Close the rear of a splash-proof motor cover and hold the cables' exit. Zero is the cover's rear rim on the motor's axis; the cover is 52 mm wide and 59.5 mm high.

The cover's rim has a rebate round its inside, where the cap must enter 2 mm to press a gasket. It has M3 threads at (±19.5, 26.5) and open channels for long M3 screws at (±22.5, -22.5).

A rubber boot for two cables is centred 14.5 mm below the axis. Its neck is 20.2 x 11.8 mm and 2 mm long; its inner flange is 23 x 14 mm and 3.5 mm thick. A cable clamp presses this flange from 2.1 mm behind zero and should squeeze it by 0.6 mm. The clamp's ears have 3.4 mm holes at (±18, -10.8), with their rear faces 2 mm ahead of zero. Each cable may be pulled with 50 N. Keep within 10 mm behind the rim. 2,000 a year.

Lugs, recesses and a thin shell in one piece suit die-casting, and 2,000 a year carry the die. The alloy is A380 with a 2 mm rear wall, 2° of draft outside, 2.5° on the core's sides and 5° in the pad's hollow. Rim and register seal, so they are cast with 0.4 mm to spare and milled; the outside is painted.

The cap is 5.5 mm deep, too shallow for the boot's flange behind the clamp. A pad raised by 1.5 mm brings the wall's inner face to 5 mm, which leaves the flange 2.9 mm and squeezes it by the 0.6 mm asked. The hole there is 19.4 x 11 mm, so the boot's neck is pinched too.

Two lugs rise to the register's face and take the clamp's ears. Their M3 threads are 5 mm deep and blind, so no water comes in through them. The upper screw heads sink into counterbores; the lower ones lie in notches open to the corner.

The part in build123d (millimetres):

```python
"""End cap."""

import math
from build123d import *

AXIS_H = 26
LEAD_IN = 0.3
SEAM = 0.3
M3_HOLE = 3.4
M3_DRILL = 2.5
M3_CBORE = 6.2
M3_CBORE_L = 2.8
COVER_W = 52
COVER_R = 3
COVER_WAIST, COVER_SHOULDER, COVER_CROWN = 2, (23.2, 31.5), 33.5  # where the sides curve in, their top, the roof's top
UPPER_PORT, LOWER_PORT = (19.5, 26.5), (22.5, -22.5)
COVER_WALL = 3.3
PORT_BOSS = 4.9
ROOM_CORNER = 0.5
LEDGE = 2.1
REGISTER_L = 2
REGISTER_PLAY = 0.1
CAP_L, CAP_WALL, CAP_DRAFT, CAP_CORE_DRAFT, CAP_EDGE = 5.5, 2, 2, 5, 0.8
PAD_W, PAD_TOP, PAD_H, PAD_SLOPE, PAD_FOOT_SLOPE, PAD_CORNER, PAD_BLEND, CAP_FILLET = 31, 22, 1.5, 55, 10, 2, 1, 0.8
CAP_STOCK = 0.4  # milled off its rim and register
BOOT_Y = -14.5
BOOT_HOLE = (19.4, 11)
CLAMP_H = 7.5
LUG_X = 18
LUG_R = 3
LUG_TAP_L = 5
LUG_DRILL_L = 5.8
UP = (Align.CENTER, Align.CENTER, Align.MIN)
DOWN = (Align.CENTER, Align.CENTER, Align.MAX)


def tan(degrees):
    return math.tan(math.radians(degrees))


def pair(x, y):
    return [(x, y), (-x, y)]


UPPER_PORTS, LOWER_PORTS = pair(*UPPER_PORT), pair(*LOWER_PORT)
LUGS = pair(LUG_X, BOOT_Y + CLAMP_H / 2)


def half_section(*corners):
    """Half of a round piece's section, from (diameter, z) corners."""
    with BuildSketch(Plane.XZ) as section:
        with BuildLine():
            Polyline([(d / 2, z) for d, z in corners], close=True)
        make_face()
    return section.sketch


def tapped(d, drill, tap_l, drill_l):
    """A blind tapped hole that runs from z = 0 along +z, with the drill's point."""
    with BuildPart() as hole:
        revolve(half_section((0, 0), (d, 0), (d, tap_l), (drill, tap_l), (drill, drill_l), (0, drill_l + 0.3 * drill)), axis=Axis.Z)
    return hole.part


def cover_outline(inset=0):
    """The outline that motor cover and end cap share."""
    half, low = COVER_W / 2 - inset, inset - AXIS_H
    x, y = COVER_SHOULDER[0] - inset, COVER_SHOULDER[1] - inset
    with BuildSketch() as outline:
        with BuildLine():
            Polyline((-half, COVER_WAIST), (-half, low), (half, low), (half, COVER_WAIST))
            TangentArc((half, COVER_WAIST), (x, y), tangent=(0, 1))
            ThreePointArc((x, y), (0, COVER_CROWN - inset), (-x, y))
            TangentArc((-half, COVER_WAIST), (-x, y), tangent=(0, 1))
        make_face()
        fillet([v for v in outline.vertices() if abs(v.Y - COVER_WAIST) > 1], max(COVER_R - inset, 1))
    return outline.sketch


def cover_room(inset=0, corner=ROOM_CORNER, lugs=False):
    """The room inside the cover, clear of the four screws; in the end cap, also of the clamp's lugs."""
    with BuildSketch() as room:
        add(cover_outline(COVER_WALL + inset))
        with Locations(*[Location((x, y), math.degrees(math.atan2(y, x))) for x, y in UPPER_PORTS + LOWER_PORTS]):
            Circle(PORT_BOSS + inset, mode=Mode.SUBTRACT)
        if lugs:
            with Locations(*pair(COVER_W / 2, LUGS[0][1])):
                SlotCenterToCenter(COVER_W - 2 * LUG_X, 2 * (LUG_R + inset), mode=Mode.SUBTRACT)
        fillet([v for v in room.vertices() if abs(v.Y - COVER_WAIST) > 1 and abs(abs(v.X) - LUG_X) > 0.001], corner)
    return room.sketch


def rebate(play=0):
    """The outline of the cover's rebates, a ledge outside its room; with play, of the registers and gaskets that go into them."""
    edges = cover_room().wire().order_edges()
    starts, middles = [[edge @ t + (edge % t).cross(Vector(0, 0, LEDGE - play)) for edge in edges] for t in (0, 0.5)]
    with BuildSketch() as outline:
        with BuildLine():
            for edge, start, middle, end in zip(edges, starts, middles, starts[1:] + starts[:1]):
                if edge.geom_type == GeomType.LINE:
                    Line(start, end)
                else:
                    ThreePointArc(start, middle, end)
        make_face()
    return outline.sketch


def raised(sketch, z):
    return sketch.moved(Location((0, 0, z)))


def cap_pad():
    """The raised field on the end cap, which runs down to its lower edge."""
    low = CAP_L * tan(CAP_DRAFT) + CAP_EDGE + 0.1 - AXIS_H
    sections = []
    for z, inset, rise in ((CAP_L, 0, 0), (CAP_L + PAD_H, PAD_H * tan(PAD_SLOPE), PAD_H * tan(PAD_FOOT_SLOPE))):
        with BuildSketch(Plane.XY.offset(z)) as section:
            with Locations((0, (PAD_TOP - inset + low + rise) / 2)):
                RectangleRounded(PAD_W - 2 * inset, PAD_TOP - inset - low - rise, PAD_CORNER)
        sections.append(section.sketch)
    with BuildPart() as pad:
        loft(sections, ruled=True)
        fillet(pad.faces().sort_by(Axis.Z)[-1].edges(), PAD_BLEND)
    return pad.part


def cap_hollow():
    """What the die's core leaves free inside the end cap."""
    mouth, depth = -REGISTER_L - CAP_STOCK, CAP_L - CAP_WALL
    draft = (depth - mouth) * tan(CAP_CORE_DRAFT) / 2
    low, top = COVER_WALL + draft + CAP_FILLET + 0.1 - AXIS_H, PAD_TOP - CAP_WALL
    with BuildPart() as hollow:
        loft([raised(cover_room(0, 1, lugs=True), mouth), raised(cover_room(draft, 1, lugs=True), depth)], ruled=True)
        fillet(hollow.faces().sort_by(Axis.Z)[-1].edges(), CAP_FILLET)
        with BuildSketch(Plane.XY.offset(depth)):
            with Locations((0, (top + low) / 2)):
                RectangleRounded(PAD_W - 2 * CAP_WALL, top - low, 1.5)
        extrude(amount=PAD_H, taper=CAP_CORE_DRAFT)
        fillet(hollow.faces().sort_by(Axis.Z)[-1].edges(), CAP_FILLET)
    return hollow.part


def cap_casting():
    top, play = CAP_L + PAD_H, REGISTER_PLAY - CAP_STOCK
    with BuildPart() as cap:
        loft([raised(cover_outline(z * tan(CAP_DRAFT)), z) for z in (-CAP_STOCK, CAP_L)], ruled=True)
        fillet(cap.faces().sort_by(Axis.Z)[-1].edges(), CAP_EDGE)
        add(cap_pad())
        loft([raised(rebate(play), -CAP_STOCK), raised(rebate(play + REGISTER_L * tan(CAP_CORE_DRAFT)), -CAP_STOCK - REGISTER_L)], ruled=True)
        add(cap_hollow(), mode=Mode.SUBTRACT)
        with Locations(*[(x, y, -CAP_STOCK) for x, y in UPPER_PORTS + LOWER_PORTS]):
            Cone(M3_HOLE / 2, M3_HOLE / 2 + 0.28, CAP_STOCK + CAP_L - M3_CBORE_L, align=UP, mode=Mode.SUBTRACT)
        with Locations(*[(x, y, CAP_L) for x, y in UPPER_PORTS]):
            Cone(M3_CBORE / 2 - 0.15, M3_CBORE / 2 + 0.15, M3_CBORE_L, align=DOWN, mode=Mode.SUBTRACT)
        with BuildSketch(Plane.XY.offset(CAP_L - M3_CBORE_L)):  # the lower screws lie in open notches
            with Locations(*pair(LOWER_PORT[0] + M3_CBORE / 2, LOWER_PORT[1] - M3_CBORE / 2)):
                RectangleRounded(2 * M3_CBORE, 2 * M3_CBORE, M3_CBORE / 2)
        extrude(amount=M3_CBORE_L, taper=-CAP_DRAFT, mode=Mode.SUBTRACT)
        with BuildSketch(Plane.XY.offset(top - CAP_WALL)):
            with Locations((0, BOOT_Y)):
                SlotOverall(*BOOT_HOLE)
        extrude(amount=CAP_WALL, taper=-CAP_CORE_DRAFT, mode=Mode.SUBTRACT)
    return cap.part


with BuildPart() as milled:  # what the mill leaves of the casting
    extrude(cover_outline(), amount=CAP_L + PAD_H + 1)
    chamfer(milled.faces().sort_by(Axis.Z)[0].edges(), SEAM)
    extrude(rebate(REGISTER_PLAY), amount=-REGISTER_L)
    chamfer(milled.faces().sort_by(Axis.Z)[0].edges(), LEAD_IN)
with BuildPart() as cap:
    add(cap_casting())
    add(milled.part, mode=Mode.INTERSECT)
    with Locations(*[(x, y, -REGISTER_L) for x, y in LUGS]):
        add(tapped(3, M3_DRILL, LUG_TAP_L, LUG_DRILL_L), mode=Mode.SUBTRACT)

result = cap.part
```
